The robot's elbow turns on two stub shafts, one from each ear of the lower arm. Please design the near one; 500 a year.

From the arm's middle plane outward:
- at 0 it butts against the opposite stub, whose M10 screw reaches 13 mm into this one and pulls with 40 kN
- an oil seal lip runs on 25 mm, from 22.75 to 27.75
- a 30205 taper bearing's cone, 25 mm bore, lies from 29 to 44, with a shim of about 0.5 behind it
- a second seal, from 44 to 51, runs on 35 mm
- the ear, aluminium, spans 52.5 to 63, with a 44 mm bore and three M5 on a 66 circle

The fitter must be able to draw the stub out again to change the shim. The worst radial load is 7.5 kN on this bearing.

The stub goes in from outside, so its diameters grow outward: 25, 35, 44 and an 84 mm flange, 6 mm thick, that screws to the ear. I turn it from C45 and grind the bearing journal and the outer seal's track.

The journal is 24.99 mm, a sliding fit in the cone, because the stub comes out with its shim while the preload is being set. The step to 35 mm at 44.5 backs the shim. A grinding wheel can't leave a sharp corner there, and the radius it does leave would hold the shim off the step, so the journal ends in a relief groove, 2 mm wide and 0.3 mm deep. The shim is thinner than the groove is wide and can sink into it, so the groove also runs 0.3 mm into the step's face, which keeps its own corner radius of 0.3 mm clear of the shim. A slow taper over the first 3 mm opens the inner seal's lip as the stub enters.

Taking the load at the rollers, 36 mm out, and the ear's middle at 58, bending is 7.5 x 22 = 165 N m, about 107 MPa in the journal. The relief groove leaves 24.4 mm, and its corner, 13.5 mm from the ear's middle, sees at most 7.5 x 13.5 = 101 N m, or 71 MPa. The small radius there about trebles that to 210 MPa, still under the 250 or so that C45 endures in reversed bending. The flat inner end carries an M10 thread 18 mm deep, so the screw can't bottom. Drawn together, the two stubs act as one shaft and relieve the thin ears.

The model, in build123d:

```python
"""Trunnion."""

import math
from typing import NamedTuple
from build123d import *

LEAD = 0.5
SLIP = 0.06
CLOSE = 0.01
THREAD_PITCH = {3: 0.5, 4: 0.7, 5: 0.8, 6: 1, 8: 1.25, 10: 1.5}
CLEAR = {3: 3.4, 4: 4.5, 5: 5.5, 6: 6.6, 8: 9, 10: 11}
ARM_X = 63
EAR_IN = 52.5
TRUNNION_D, TRUNNION_T, TRUNNION_PILOT, TRUNNION_PCD = 84, 6, 44, 66
CONE_X = 44
SHIM = 0.5
DRAW_M = 10
DRAW_THREAD = 18
SEAL_LEAD = (1.25, 3)  # on the trunnions' ends, for the lips of the inner seals
RELIEF_W, RELIEF_T, RELIEF_RUN = 2, 0.3, 1  # grinding relief at the shim's step: width, depth into journal and step, and run of its slopes
B_30205 = (25, 52, 16.25, 15, 13)
ELBOW_SEAL = (35, 52, 7)
DRILL_POINT, JIG_POINT = math.tan(math.radians(20)), math.tan(math.radians(31))  # drills of 140 and 118 degrees


class Cut(NamedTuple):
    """Machined round features of one size; each place lies on the mouth, with z pointing out of it."""

    kind: str
    places: list
    d: float
    depth: float
    through: bool = False
    lead: float = 0
    cored: float = 0


def pocket(places, d, depth, through=False, cored=0):
    return Cut("pocket", places, d, depth, through, 0, cored)


def drilled(places, d, depth):
    return Cut("drill", places, d, depth, True)


def tapped(places, m, depth, through=False):
    return Cut("tap", places, m, depth, through)


def toward(r, angle):
    return r * math.cos(math.radians(angle)), r * math.sin(math.radians(angle))


def top(z, x=0, y=0):
    return Pos(x, y, z)


def under(z, x=0, y=0):
    return Pos(x, y, z) * Rot(180, 0, 0)


def circle(place, pcd, n, start=0):
    return [place * Pos(*toward(pcd / 2, start + 360 * k / n)) for k in range(n)]


def chamfered(profile):
    """A lathe profile (r, z); a third number breaks that corner."""
    out = []
    for k, p in enumerate(profile):
        if len(p) == 2:
            out.append(p)
            continue
        for q in (profile[k - 1], profile[(k + 1) % len(profile)]):
            f = p[2] / math.dist(p[:2], q[:2])
            out.append((p[0] + (q[0] - p[0]) * f, p[1] + (q[1] - p[1]) * f))
    return out


def turned(profile):
    with BuildPart() as piece:
        with BuildSketch(Plane.XZ):
            Polygon(*chamfered(profile), align=None)
        revolve(axis=Axis.Z)
    return piece.part


def sink(*cuts):
    """Takes the cuts out of the part that is being built."""
    for c in cuts:
        r = c.d / 2
        wall = [(r + c.lead, 0), (r, -c.lead)] if c.lead else [(r, 0)]
        floor = [(0, -c.depth)]
        if c.kind == "tap" and not c.through:
            core, deep = r - THREAD_PITCH[c.d] / 2, c.depth + 2 * THREAD_PITCH[c.d]
            floor = [(core, -c.depth), (core, -deep), (0, -deep - core * DRILL_POINT)]
        elif c.kind == "drill" and not c.through:
            floor = [(0, -c.depth - r * JIG_POINT)]
        tool = turned([(0, 0), *wall, (r, -c.depth), *floor])
        with Locations(*c.places):
            add(tool, mode=Mode.SUBTRACT)


TRUNNION_OUT = ARM_X + TRUNNION_T
TRUNNION_JOURNAL = B_30205[0] - CLOSE  # it slides in the cone, and draws out with its shim when the preload is set
TRUNNION_END_R = TRUNNION_JOURNAL / 2 - SEAL_LEAD[0]
# The bevel in the relief's corner stands for a radius of that size, which lies behind the step's face, clear of the shim
TRUNNION_RELIEF = [(TRUNNION_JOURNAL / 2, CONE_X + SHIM - RELIEF_W), (TRUNNION_JOURNAL / 2 - RELIEF_T, CONE_X + SHIM - RELIEF_W + RELIEF_RUN),
                   (TRUNNION_JOURNAL / 2 - RELIEF_T, CONE_X + SHIM + RELIEF_T, RELIEF_T), (TRUNNION_JOURNAL / 2 + RELIEF_RUN, CONE_X + SHIM)]
TRUNNION_SKIN = [(TRUNNION_END_R, 0), (TRUNNION_END_R + LEAD, LEAD), (TRUNNION_JOURNAL / 2, SEAL_LEAD[1]), *TRUNNION_RELIEF, (ELBOW_SEAL[0] / 2, CONE_X + SHIM, 1),
                 (ELBOW_SEAL[0] / 2, EAR_IN), (TRUNNION_PILOT / 2 - SLIP / 2, EAR_IN, LEAD), (TRUNNION_PILOT / 2 - SLIP / 2, ARM_X), (TRUNNION_D / 2, ARM_X, LEAD), (TRUNNION_D / 2, TRUNNION_OUT, 1.5)]
TRUNNION = [(0, 0), *TRUNNION_SKIN, (0, TRUNNION_OUT)]
TRUNNION_CUTS = [drilled(circle(top(TRUNNION_OUT), TRUNNION_PCD, 3, 90), CLEAR[5], TRUNNION_T), pocket([top(TRUNNION_OUT)], 51, 1)]
DRAW_HOLE = tapped([under(0)], DRAW_M, DRAW_THREAD)
profile = TRUNNION
cuts = [*TRUNNION_CUTS, DRAW_HOLE]

with BuildPart() as piece:
    add(turned(profile))
    sink(*cuts)

result = piece.part
```
